- Main frame of a swivelling bench vise: carries the rear jaw, guides the sliding front jaw and offers an anvil of at least 70 x 70 mm.
- Datum: swivel axis at bench level; x away from the user, z up.
- Slide: 51 mm wide, z 48 to 103, travels 110 mm along x.
- Jaw plate: 150 x 18.5 x 10 mm, face at x = -67, top at z = 168; two M6 screws at y = ±44.5 enter 9 mm.
- Nut: stands at z = 48, with a 17.9 x 9 mm peg at x = -16. An M10 x 30 bolt at x = 12 enters it 16 mm from below.
- Base: top at z = 20, outer radius 60.5, opening radius 54.
- Two M10 lock screws at y = ±44, heads 15 mm wide seated at z = 35.5; their bars sweep 10 mm on the inner side.
- Clamp ring: takes the lock screws and grips the base from below; top at z = 16.5, bore radius 46, with bosses of 11 mm radius round the screws.
- Loads: 9 kN on the plate, returned through the peg; 10 kN blows on the anvil.
- 20,000 a year, low cost.

One grey iron casting can join jaw, guide, anvil and foot, so the 9 kN loop closes inside it and never loads the base. It is sand cast on its side round two cores, with 1.5 degrees of draft from the middle plane.

A tunnel of 51.3 x 55.3 mm, broached, gives the slide 0.3 mm of play. Its walls stop at y = ±32, which leaves the lock bars 2 mm. The floor is 17 mm thick, enough for the 9 mm peg, and is spot-faced to 14 mm so that the bolt enters 16 mm.

In front, a shelf with a keel carries the opened slide. Its tip is 1 mm low, so the load falls near the root. The anvil is 83 x 82 mm and 15.2 mm thick over the tunnel; 10 kN at mid-span bends it to about 40 MPa, reckoned as resting freely on the 6 mm walls, which grey iron bears.

The hood flares out to a 150 mm wide beam behind the plate and is hollow, for even walls. A spigot of 53.8 mm radius centres the foot in the base.

The part in CadQuery (millimetres):

```python
"""Body."""

import math
import cadquery as cq

DRAFT = 1.5
STOCK = 2
JAW_W = 150
JAW_TOP = 168
REAR_FACE = -67
BEAM_TOP, BEAM_R, BEAM_EDGE = 167.3, 4, 1.5  # the beam that backs each plate
PLATE_T = 10
PLATE_H = 18.5
PLATE_HOLES = (-44.5, 44.5)
LEDGE, PLATE_Z = JAW_TOP - PLATE_H, JAW_TOP - PLATE_H / 2
M6 = 6
M6_DRILL, M6_DRILLED, M6_TAPPED = 5, 12.1, 10.5  # the screws enter 1.5 diameters
SLIDE_BOTTOM = 48
SLIDE_TOP = 103
BAND_HALF = 25.5
SLIDE_PLAY = 0.3
TUNNEL_W, TUNNEL_H = 2 * BAND_HALF + SLIDE_PLAY, SLIDE_TOP - SLIDE_BOTTOM + SLIDE_PLAY
FOOT_R, FOOT_BOTTOM, FOOT_TOP = 61, 20, 38.5
WALL_HALF, RIB_HALF, ROOF, SHELF_HALF, SHELF_TIP = 32, 38, 113, 25, -108
FRONT_X, FRONT_LEAN, FLANGE_W, BACK_X, BACK_LEAN, RIB_X = -62, 10, 18, 38, 37, 32
ANVIL_FRONT, ANVIL_BACK, ANVIL_HALF, ANVIL_UNDER, ANVIL_TOP = 12, 95, 41, 107, 118.5
WEB_X, WEB_POINT, WEB_RIB, HEEL_X, SHELF_CHIN = 42, 58, 14, 48, 33  # the pocket between the ribs; where the wall runs into the foot; the underside of the shelf's tip
BODY_BEAM_FRONT, BODY_BEAM_BACK, BODY_BEAM_UNDER, THROAT_TOP = -63, -44.5, 136, 126
BODY_HOOD = (-60, 139), (-49, 167), (-21, 152.5, 80), (8, ROOF)  # x, z and radius
BODY_FLARE = (-60, -73), (-28, -55, 120), (7, -WALL_HALF - 0.2)  # x, y and radius
BODY_COVE = (-WALL_HALF, 137, 22), (-80, 141)  # y, z and radius
SHELF_TOP = (SHELF_TIP, SLIDE_BOTTOM - 1), (-88, SLIDE_BOTTOM - 1, 10), (-76, SLIDE_BOTTOM + STOCK, 10)  # the tip is cast low, so that the slide bears near the root
KEEL, KEEL_HALF = ((-98, 36), (-74, FOOT_BOTTOM + 1.5, 20), (-50, FOOT_BOTTOM + 1.5), (-50, 36)), 16  # the rib under the shelf
HOOD_HOLLOW, HOOD_HOLLOW_HALF = ((-31, SLIDE_TOP - 5), (-31, 150, 6), (-3, 113, 10), (-3, SLIDE_TOP - 5)), 20
HOLLOW_TOP, SPIGOT_H, TUNNEL_R = 31, 2.5, 1.5  # under the foot, whose spigot turns in the base; the tunnel's corners
PEG_X = -16
PEG_HOLE_D = 18
BOLT_X, BOLT_SEAT, BOLT_SEAT_D = 12, 34, 25
M10_HOLE_D = 11
OPENING_R = 54
RING_BORE_R = 46
RING_PLAY = 0.2
BOSS_R = 11
SPIGOT_R = OPENING_R - RING_PLAY  # of foot and ring
LOCK_Y, LOCK_SEAT, LOCK_SEAT_D = 44, 35.5, 16  # spot faces in the drafted foot


def tan(degrees):
    return math.tan(math.radians(degrees))


def arc(centre, start, end):
    """The shorter arc from start to end."""
    out = (start - centre) + (end - centre)
    return cq.Edge.makeThreePointArc(start, centre + out.normalized() * (start - centre).Length, end)


def rim(corners, level=0, inset=0):
    """The edges through corners (u, v) or (u, v, radius), in order, moved inwards by inset."""
    points = [cq.Vector(c[0], c[1], 0) for c in corners]
    way = math.copysign(1, sum(a.cross(b).z for a, b in zip(points, points[1:] + points[:1])))
    turns = []
    for i, corner in enumerate(corners):
        before = (points[i] - points[i - 1]).normalized()
        after = (points[(i + 1) % len(points)] - points[i]).normalized()
        bend = before.cross(after).z * way  # positive where the corner is convex
        cosine = before.dot(after)
        point = points[i] + (after - before) * (inset / bend) + cq.Vector(0, 0, level)
        radius = corner[2] - math.copysign(1, bend) * inset if len(corner) > 2 else 0
        reach = radius * abs(bend) / (1 + cosine)
        centre = point + (after - before).normalized() * (radius * math.sqrt(2 / (1 + cosine)))
        turns.append((radius, centre, point - before * reach, point + after * reach))
    edges = []
    for i, (radius, centre, start, end) in enumerate(turns):
        edges.append(cq.Edge.makeLine(turns[i - 1][3], start))
        if radius:
            edges.append(arc(centre, start, end))
    return edges


def outline(*corners, on="XZ", level=0):
    """A closed outline through corners (u, v) or (u, v, radius)."""
    sketch = cq.Workplane(on).workplane(offset=level)
    wire = cq.Wire.assembleEdges(rim(corners))
    return sketch.newObject([wire.moved(cq.Location(sketch.plane))]).toPending()


def side(low, high):
    """The plane or conical face between two edges, one above the other."""
    if low.geomType() == "LINE":
        corners = [low.startPoint(), low.endPoint(), high.endPoint(), high.startPoint()]
        return cq.Face.makeFromWires(cq.Wire.makePolygon(corners, close=True))
    centre = low.arcCenter()
    start, end = low.startPoint() - centre, low.endPoint() - centre
    if start.cross(end).z < 0:
        start, end = end, start
    cone = cq.Solid.makeCone(
        low.radius(),
        high.radius(),
        high.arcCenter().z - centre.z,
        angleDegrees=math.degrees(start.getAngle(end)),
    )
    cone = cone.moved(cq.Location(cq.Plane(centre, start, cq.Vector(0, 0, 1))))
    return cq.Workplane(obj=cone).faces("%CONE").val()


def drafted(low, high):
    """The solid between two rims, one above the other."""
    ends = [cq.Face.makeFromWires(cq.Wire.assembleEdges(edges)) for edges in (low, high)]
    sides = [side(a, b) for a, b in zip(low, high)]
    return cq.Solid.makeSolid(cq.Shell.makeShell(ends + sides))


def draw(half, *corners, edge=0, level=0, angle=DRAFT):
    """A side outline, drawn with draft from the parting to the near side, where its edge is rounded."""
    solid = drafted(rim(corners, level), rim(corners, level + half, half * tan(angle)))
    drawn = cq.Workplane(obj=solid.moved(cq.Location(cq.Plane.named("XZ"))))
    if edge:
        drawn = drawn.faces("<Y" if angle > 0 else ">Y").edges().fillet(edge)
    return drawn


def trim(part, on, *corners):
    """Cuts an outline right through."""
    return part.cut(outline(*corners, on=on, level=-300).extrude(600))


def blend(part, radius, *points):
    """Rounds the edges that lie nearest to these points."""
    edges = part.edges().vals()
    nearest = []
    for p in points:
        spot = cq.Vertex.makeVertex(*p)
        nearest.append(min(edges, key=lambda e: e.distance(spot)))
    return part.newObject(nearest).fillet(radius)


def front(z, behind=0):
    return FRONT_X + behind + (z - FOOT_TOP) * tan(FRONT_LEAN), z


def back(z, ahead=0):
    return BACK_X - ahead + (z - FOOT_TOP) * tan(BACK_LEAN), z


def body_casting():
    wall, rib, under, sunk, top, tail = -WALL_HALF, -RIB_HALF, FOOT_BOTTOM - SPIGOT_H - 3.5, FOOT_BOTTOM + 5, ANVIL_TOP + 3, ANVIL_BACK - 2
    # tunnel and hood, which flares out to the beam
    body = draw(JAW_W / 2 - 5, front(sunk), (*front(THROAT_TOP), 14), *BODY_HOOD, (tail, ROOF), (tail, ANVIL_UNDER),
                (*back(ANVIL_UNDER), 3), (*back(FOOT_TOP), 2.5), (HEEL_X, FOOT_TOP), (HEEL_X, sunk))
    body = trim(body, "XY", *BODY_FLARE, (BODY_FLARE[-1][0], -80), (BODY_FLARE[0][0], -80))
    body = body.union(draw(JAW_W / 2, (BODY_BEAM_FRONT, BODY_BEAM_UNDER), (BODY_BEAM_FRONT, BEAM_TOP), (BODY_BEAM_BACK, BEAM_TOP, BEAM_R), (BODY_BEAM_BACK, BODY_BEAM_UNDER), edge=BEAM_EDGE))
    body = trim(body, "YZ", (wall, 0), *BODY_COVE, (-80, 0))
    # round the tunnel's mouth
    flange = draw(RIB_HALF, front(sunk), front(ROOF + 4), front(ROOF + 4, FLANGE_W), front(sunk, FLANGE_W))
    flange = trim(flange, "YZ", (wall + 1, ROOF + 5), (wall - 0.3, ROOF - 1, 10), (rib, ROOF - 7, 5), (rib, 0), (-50, 0), (-50, ROOF + 5))
    flange = blend(flange, 2, (-56, rib, 65), (-39, rib, 70))
    body = body.union(flange)
    # upright and slanted rib, anvil, shelf and foot
    body = body.union(draw(RIB_HALF, (RIB_X, FOOT_TOP - 3.5), (RIB_X, ROOF - 1), back(ROOF - 1), back(FOOT_TOP - 3.5)))
    body = body.cut(draw(wall - rib, (WEB_X, WEB_POINT, 3), (WEB_X, ROOF - 3), back(ROOF - 3, WEB_RIB), edge=2, level=WALL_HALF, angle=-10))
    body = body.union(draw(ANVIL_HALF, (ANVIL_FRONT, ANVIL_UNDER), (ANVIL_FRONT, top), (ANVIL_BACK, top), (ANVIL_BACK, ANVIL_UNDER), edge=1))
    shelf = draw(SHELF_HALF, (SHELF_TIP, SHELF_CHIN, 12), *SHELF_TOP, (FRONT_X + 7, SLIDE_BOTTOM + STOCK), (FRONT_X + 7, sunk))
    body = body.union(blend(shelf, 3, (-65, -SHELF_HALF, SLIDE_BOTTOM + STOCK)))
    foot = draw(FOOT_R + 1, (-70, under), (-70, FOOT_TOP), (70, FOOT_TOP), (70, under))
    body = body.union(foot.intersect(cq.Workplane("XY").cylinder(100, FOOT_R)))
    body = blend(body, 1.5, (-17, -48, 144), (-3, -33.5, 127), (-28, -55, 139))  # edges of the hood
    body = blend(body, 3, (-39, wall, 75), (0, wall, FOOT_TOP), (RIB_X, wall, 73))  # round the side panel
    body = blend(body, 8, (-61, -SHELF_HALF, 40))  # root of the shelf
    for radius, point in ((3, (-47, -66, 151)), (3, (-57, -22, 137)), (1.5, (-48, -33, 126)),  # beam and throat
                          (1.5, (RIB_X, rib, 73)), (1.5, (63, rib, 73)), (1.5, (63, rib, 87)),  # ribs
                          (2, (ANVIL_FRONT, -15, ROOF)), (2, (8, -15, ROOF)), (2, (-85, -SHELF_HALF, 30)), (1, (0, -FOOT_R, FOOT_TOP))):
        body = blend(body, radius, point)
    body = body.union(draw(KEEL_HALF, *KEEL))
    body = blend(body, 3, (-75, -KEEL_HALF, 28.5))
    return body.mirror("XZ", union=True)


def bossed_room(top, bottom, boss, lean):
    """The round room in the foot, between the bosses of the two lock screws."""
    corner = 6
    # centre of the rounding between the room's wall and a boss
    far, near = RING_BORE_R - corner, boss + corner
    y = (far**2 - near**2 + LOCK_Y**2) / (2 * LOCK_Y)
    x = math.sqrt(far**2 - y**2)

    def section(z, wider):
        r, b = (RING_BORE_R + wider) / far, (boss - wider) / near

        def on_wall(i, j):
            return cq.Vector(i * x * r, j * y * r, z)

        def on_boss(i, j):
            return cq.Vector(i * x * b, j * (LOCK_Y + (y - LOCK_Y) * b), z)

        return [
            arc(cq.Vector(0, 0, z), on_wall(1, -1), on_wall(1, 1)),
            arc(cq.Vector(x, y, z), on_wall(1, 1), on_boss(1, 1)),
            arc(cq.Vector(0, LOCK_Y, z), on_boss(1, 1), on_boss(-1, 1)),
            arc(cq.Vector(-x, y, z), on_boss(-1, 1), on_wall(-1, 1)),
            arc(cq.Vector(0, 0, z), on_wall(-1, 1), on_wall(-1, -1)),
            arc(cq.Vector(-x, -y, z), on_wall(-1, -1), on_boss(-1, -1)),
            arc(cq.Vector(0, -LOCK_Y, z), on_boss(-1, -1), on_boss(1, -1)),
            arc(cq.Vector(x, -y, z), on_boss(1, -1), on_wall(1, -1)),
        ]

    return cq.Workplane(obj=drafted(section(bottom, (top - bottom) * tan(lean)), section(top, 0)))


def foot_hollow(depth):
    room = bossed_room(HOLLOW_TOP, HOLLOW_TOP - depth, BOSS_R + 2, DRAFT)
    return room.faces(">Z").edges().fillet(3)


def hollow(half, corners):
    """A cored room in a jaw's head, which keeps its walls even."""
    return draw(half, *corners, edge=3).mirror("XZ", union=True)


def plate_seat(part, face, way):
    """Cuts the rebate for a plate whose face is at x = face, and its two tapped holes."""
    seat = face + way * PLATE_T
    part = trim(part, "XZ", (face, LEDGE), (seat, LEDGE), (seat, JAW_TOP + 1), (face, JAW_TOP + 1))
    hole = tapped(M6, M6_TAPPED, M6_DRILL, M6_DRILLED).rotate((0, 0, 0), (0, 1, 0), way * 90)
    for y in PLATE_HOLES:
        part = part.cut(hole.translate((seat, y, PLATE_Z)))
    return part


def tapped(d, depth, drill, drilled):
    """A blind tapped hole, with the drill's point, along z."""
    section = outline((0, 0), (d / 2, 0), (d / 2, depth), (drill / 2, depth), (drill / 2, drilled), (0, drilled + drill / 2 / tan(59)))
    return section.revolve(360, (0, 0, 0), (0, 1, 0))


body = body_casting()
body = body.cut(foot_hollow(22)).cut(hollow(HOOD_HOLLOW_HALF, HOOD_HOLLOW))
body = body.cut(
    outline((0, 0), (70, 0), (70, FOOT_BOTTOM), (SPIGOT_R, FOOT_BOTTOM), (SPIGOT_R, FOOT_BOTTOM - SPIGOT_H), (0, FOOT_BOTTOM - SPIGOT_H))
    .revolve(360, (0, 0, 0), (0, 1, 0))
)
body = trim(body, "XZ", (ANVIL_FRONT - 1, ANVIL_TOP), (ANVIL_BACK + 1, ANVIL_TOP), (ANVIL_BACK + 1, 130), (ANVIL_FRONT - 1, 130))
tunnel = cq.Workplane("XY").box(300, TUNNEL_W, TUNNEL_H).edges("|X").fillet(TUNNEL_R)
body = body.cut(tunnel.translate((0, 0, SLIDE_BOTTOM + TUNNEL_H / 2)))
body = plate_seat(body, REAR_FACE, 1)
for y in (-LOCK_Y, LOCK_Y):
    body = body.cut(cq.Workplane("XY", origin=(0, y, LOCK_SEAT)).cylinder(40, M10_HOLE_D / 2))
    body = body.cut(cq.Workplane("XY", origin=(0, y, LOCK_SEAT)).circle(LOCK_SEAT_D / 2).extrude(5))
body = body.cut(cq.Workplane("XY", origin=(BOLT_X, 0, BOLT_SEAT)).cylinder(30, M10_HOLE_D / 2))
body = body.cut(cq.Workplane("XY", origin=(BOLT_X, 0, BOLT_SEAT)).circle(BOLT_SEAT_D / 2).extrude(-5))
body = body.cut(cq.Workplane("XY", origin=(PEG_X, 0, SLIDE_BOTTOM)).cylinder(40, PEG_HOLE_D / 2))

result = body
```
